A ticket printer hangs inside a robot's head, under the ring that frames the lid opening. This part holds it there.

Datum: x = 0 at the middle, y = 0 at the front face of the printer's ears (rearward positive), z = 0 at the ring's underside.
- Ring: 4.5 mm holes at x = ±50, y = −13. Screws come from above; nobody can reach a nut below.
- Printer: 84 wide, from z = −131 to −59, reaching 70 mm to front and rear of the ears. M3 threads in the ears at x = ±52, z = −91 and −121.
- The lid lock's cam turns about y = 17 with a reach of 35, down to z = −15. Its keeper is bonded under the ring, from x = −14 to 24 and y = −26 to −8, down to z = −9.
- Loads: printer and paper, 0.54 kg; a visitor who jerks the ticket, 20 N forward at z = −71.
- It goes in with the printer through the lid opening, 360 mm across.
- One per robot, 100 a year.

The printer passes right through the plane of its ears, so the bracket has to stand round it. A single bend in 2 mm 5052 gives that: a flange 24 mm deep under the ring and an upright 140 mm wide, reaching down to z = −131.

The upright is open from below, 86 mm wide and up to z = −58, which leaves the printer 1 mm at the sides and top. Two legs of 27 mm remain and take the four M3 screws.

The cam crosses the upright's front face 19 mm ahead of its axis and the rear face 17 mm ahead. There it reaches √(35² − 17²) = 31 mm sideways. A notch of 66 mm, 22 deep, clears it and its keeper, and splits the flange into two tabs of 37 mm.

A jerked ticket bends these tabs with 20 × 71 = 1,420 N mm. At the nuts' holes their section modulus is 2 × (37 − 5.4) × 2² / 6 = 42 mm³, so they see 34 MPa. Holes of 5.4 mm take M4 clinch nuts for the screws from above.

The model, in CadQuery:

```python
"""Printer hanger. The printer stands forward between its legs; the origin is under the crown ring, on the face that carries the printer's ears."""

import cadquery as cq

RING_T = 6  # ABS plate that is bonded into the shells
HEAD_Z = 998
CROWN_H = 191
SLOT_H = 114
CROWN_Z = HEAD_Z + CROWN_H
SHEET_T, SHEET_BEND = 2, 2  # aluminium sheet: thickness and inner radius of the bend
PRINTER = (84, 140, 72)
PRINTER_PITCH = (104, 30)
PRINTER_EAR_Z = 25
HANGER_Y, HANGER_W, HANGER_NOTCH, HANGER_FLANGE, HANGER_SCREW = -170, 140, (66, 22), 24, (50, -183)
SLOT_Z = HEAD_Z + SLOT_H
PRINTER_Z = SLOT_Z + 12 - PRINTER[2]  # its underside
CLEAR = {3: 3.4, 4: 4.5, 5: 5.5, 6: 6.6}
CLINCH = {4: (5.4, 7.9, 2), 5: (6.4, 8.7, 2), 6: (8.7, 11, 4)}  # hole, body, height


def grid(x, y, at=(0, 0)):
    """The four corners of a pattern."""
    return [(at[0] + i * x / 2, at[1] + j * y / 2) for j in (-1, 1) for i in (-1, 1)]


def mirrored(x, y):
    return [(x, y), (-x, y)]


HANGER_HOLES = mirrored(*HANGER_SCREW)
PRINTER_HOLES = grid(*PRINTER_PITCH, (0, PRINTER_Z + PRINTER_EAR_Z))  # x, z

t, top = SHEET_T, CROWN_Z - RING_T
bottom = PRINTER_Z - top
angle = (
    cq.Workplane("YZ")
    .polyline([(0, bottom), (0, 0), (-HANGER_FLANGE, 0), (-HANGER_FLANGE, -t), (-t, -t), (-t, bottom)])
    .close()
    .extrude(HANGER_W / 2, both=True)
    .edges("|X and >Y and >Z")
    .fillet(SHEET_BEND + t)
    .edges(cq.selectors.NearestToPointSelector((0, -t, -t)))
    .fillet(SHEET_BEND)
)

# room for the lid's cam and its keeper
notch = cq.Workplane("XY").box(HANGER_NOTCH[0], 3 * HANGER_FLANGE, 2 * HANGER_NOTCH[1])
window = (
    cq.Workplane("XY", origin=(0, 0, bottom))
    .box(PRINTER[0] + 2, 4 * t, 2 * PRINTER[2] + 2)
    .edges("|Y")
    .fillet(3)
)

hanger = (
    angle.cut(notch)
    .cut(window)
    .copyWorkplane(cq.Workplane("XZ"))
    .pushPoints([(x, z - top) for x, z in PRINTER_HOLES])
    .circle(CLEAR[3] / 2)
    .cutBlind(t)
    .copyWorkplane(cq.Workplane("XY"))
    .pushPoints([(x, y - HANGER_Y) for x, y in HANGER_HOLES])
    .circle(CLINCH[4][0] / 2)
    .cutBlind(-t)
)

result = hanger
```
